- One of three planets in the 9 to 1 gear of an exoskeleton's hip drive.
- It meshes with a sun of 12 teeth, shifted by +0.4, and with a fixed ring of 96 teeth, shifted by 0.4 toward its axis. Both have module 0.5 and a pressure angle of 20 degrees.
- The centre distance is 13.5 mm to the sun. The neighbouring planets' centres are 23.4 mm away.
- It turns on a drawn-cup needle bearing, 8 mm outside and 8 long, pressed into it.
- 8.2 mm is free between the shims at its ends.
- The peak output is 12 N m, or 148 N at each of its two meshes. The load reverses at every step.
- It turns at about 150 rpm on its pin, in grease.
- The wearer's leg has to turn the gear back freely, so low weight and friction count.
- 18,000 a year.

The centre distance fixes the tooth count: 2 x 13.5 / 0.5 - 12 = 42. The sun's shift of +0.4 is matched by -0.4 here, so the distance stays standard. The tips then measure 21.6 mm, which leaves 1.8 mm between neighbouring planets.

At full width, 8 mm, the tooth root sees roughly 148 N / (8 x 0.5 x 0.35) = 106 MPa, reversing. I choose 16MnCr5, hobbed and then case-hardened. The case is only 0.1 mm deep, because teeth this small would otherwise harden through and turn brittle.

A recess 2.7 mm deep in each face lightens the gear. It leaves a web of 2.6 mm, a rim of about 1.5 mm under the teeth and a hub wall of 1.5 mm round the bearing.

The bore is 7.99 mm, so that it grips the thin cup and holds it round. It is ground after hardening, which would otherwise spoil that fit. Both its ends are chamfered to lead the cup in.

CAD program (CadQuery, mm):

```python
"""Planet gear."""

import math
import cadquery as cq

LIGHT_FIT = 0.01
MODULE = 0.5
PLANET_TEETH = 42
SHIFT = 0.4
BACKLASH = 0.04
GEAR_Z = (25.5, 33.5)
NEEDLE_D = 8
PLANET_RECESS = (5.5, 8.2, 2.7)  # in each face, to lighten it: radii and depth


def sin(degrees):
    return math.sin(math.radians(degrees))


def cos(degrees):
    return math.cos(math.radians(degrees))


def tan(degrees):
    return math.tan(math.radians(degrees))


def polar(radius, degrees):
    return radius * cos(degrees), radius * sin(degrees)


def gear_outline(teeth, shift, tip, root, thinner):
    """Involute teeth of 20 degrees, the first one on +x."""
    base = MODULE * teeth / 2 * cos(20)
    involute = lambda r: math.degrees(math.sqrt((r / base) ** 2 - 1) - math.acos(base / r)) if r > base else 0
    half = lambda r: math.degrees((math.pi / 2 + 2 * shift * tan(20) - thinner / MODULE) / teeth) + involute(MODULE * teeth / 2) - involute(r)
    radii = [root, base, (base + tip) / 2, tip]
    return [[polar(r, k * 360 / teeth + flank * half(r)) for r in radii[::-flank]] for k in range(teeth) for flank in (-1, 1)]


def toothed(flanks):
    outline = cq.Workplane("XY").moveTo(*flanks[-1][-1])
    for rising, falling in zip(flanks[::2], flanks[1::2]):
        # below the base circle the flank is radial
        outline = (
            outline.lineTo(*rising[0])
            .lineTo(*rising[1])
            .threePointArc(rising[2], rising[3])
            .lineTo(*falling[0])
            .threePointArc(falling[1], falling[2])
            .lineTo(*falling[3])
        )
    return outline.close()


def tip_radius(teeth, shift):
    return MODULE * (teeth / 2 + 1 + shift)


def spur_teeth(teeth, shift):
    return toothed(gear_outline(teeth, shift, tip_radius(teeth, shift), tip_radius(teeth, shift) - 2.25 * MODULE, BACKLASH))


PLANET_BORE = NEEDLE_D - LIGHT_FIT  # N6, for a drawn cup

width, (hub, rim, deep) = GEAR_Z[1] - GEAR_Z[0], PLANET_RECESS
planet = (
    spur_teeth(PLANET_TEETH, -SHIFT)
    .extrude(width)
    .cut(cq.Workplane("XY").circle(PLANET_BORE / 2).extrude(width))
)
planet = planet.edges("%CIRCLE").filter(lambda e: e.IsClosed()).chamfer(0.3)
for z in (0, width - deep):
    planet = planet.cut(cq.Workplane("XY", origin=(0, 0, z)).circle(rim).circle(hub).extrude(deep))

result = planet
```
